The cable conduit of a robot's elbow, 38 mm thick, comes back to the forearm in a free loop and needs a firm end there. The forearm has a milled seat with two M6 threads 50 mm apart. From the first thread, the clamp's M6 screw must stand 100 mm along the line of threads, 28 mm below it and 173 mm out from the seat; the conduit runs parallel to that line, between clamp screw and seat. A motor stands alongside: its flat side is 105 mm along and reaches 40 mm out, and a narrower cap goes on to 105 mm. The swinging loop tugs with up to 100 N. Both sides of the clamp can be reached. 300 a year.

The clamp's face stands square to the seat, so one bend joins them: a foot on the forearm and a shelf that reaches out. Laser-cut and bent S355 sheet suits 300 a year without tools of its own; it is tumbled and powder-coated.

The shelf starts 82 mm wide over the two screws and stays 39 mm clear of the motor's flat side. Further out it steps sideways past the motor's cap to the clamp. The clamp's hole is plain, for a screw and nut.

Thickness follows from the tug. 100 N at 157 mm from the bend gives 15.7 N m; in a section of 82 x 6 mm that is 32 MPa, low enough for a load that never stops reversing. The bend's inner radius is 10 mm, and the shelf's corners are rounded by 10 mm because cables lie against them.

CAD program (CadQuery, mm):

```python
"""Cable shelf: x runs along the line of threads, y out from the seat, and z down from the clamp's face. The first thread lies at (-200, 165, -28)."""

import math
import cadquery as cq

CLEARANCE = {3: 3.4, 4: 4.5, 5: 5.5, 6: 6.6, 8: 9, 10: 11, 12: 13.5, 16: 17.5, 20: 22}
SHELF_SEAT = 165

SHELF_SCREWS = [(-200, 72, SHELF_SEAT), (-150, 72, SHELF_SEAT)]

ANGLE_T, ANGLE_BEND = 6, 16  # the angles that hold the harness: thickness, and outer radius
SHELF_TOP, SHELF_ROOT, SHELF_CLIP = 44, SHELF_SEAT + ANGLE_BEND, (-100, 338)  # the screws are given in the forearm's axes, y up and z out from the seat; the shelf's x is the forearm's, its y the forearm's z

shelf = (
    cq.Workplane("XY")
    .polyline([(-216, SHELF_ROOT), (-134, SHELF_ROOT), (-134, 220), (-80, 280), (-80, 352), (-130, 352), (-216, 246)])
    .close()
    .extrude(ANGLE_T)
    .edges("|Z and (not <Y)")
    .fillet(10)
)
clip_hole = cq.Workplane("XY").pushPoints([SHELF_CLIP]).circle(CLEARANCE[6] / 2).extrude(ANGLE_T)

# the bend and the flap, drawn from the side
inner = ANGLE_BEND - ANGLE_T
hinge_z = -inner
flap_end = hinge_z - 34
s = math.sqrt(0.5)
flap = (
    cq.Workplane("YZ", origin=(-216, 0, 0))
    .moveTo(SHELF_ROOT, ANGLE_T)
    .threePointArc((SHELF_ROOT - ANGLE_BEND * s, hinge_z + ANGLE_BEND * s), (SHELF_SEAT, hinge_z))
    .lineTo(SHELF_SEAT, flap_end)
    .lineTo(SHELF_SEAT + ANGLE_T, flap_end)
    .lineTo(SHELF_SEAT + ANGLE_T, hinge_z)
    .threePointArc((SHELF_ROOT - inner * s, hinge_z + inner * s), (SHELF_ROOT, 0))
    .close()
    .extrude(82)
    .faces("<Z")
    .edges("|Y")
    .fillet(5)
)
screw_holes = (
    cq.Workplane("XZ", origin=(0, SHELF_SEAT, 0))
    .pushPoints([(x, SHELF_TOP - y) for x, y, _ in SHELF_SCREWS])
    .circle(CLEARANCE[6] / 2)
    .extrude(-ANGLE_T)
)

result = shelf.cut(clip_hole).union(flap.cut(screw_holes))
```
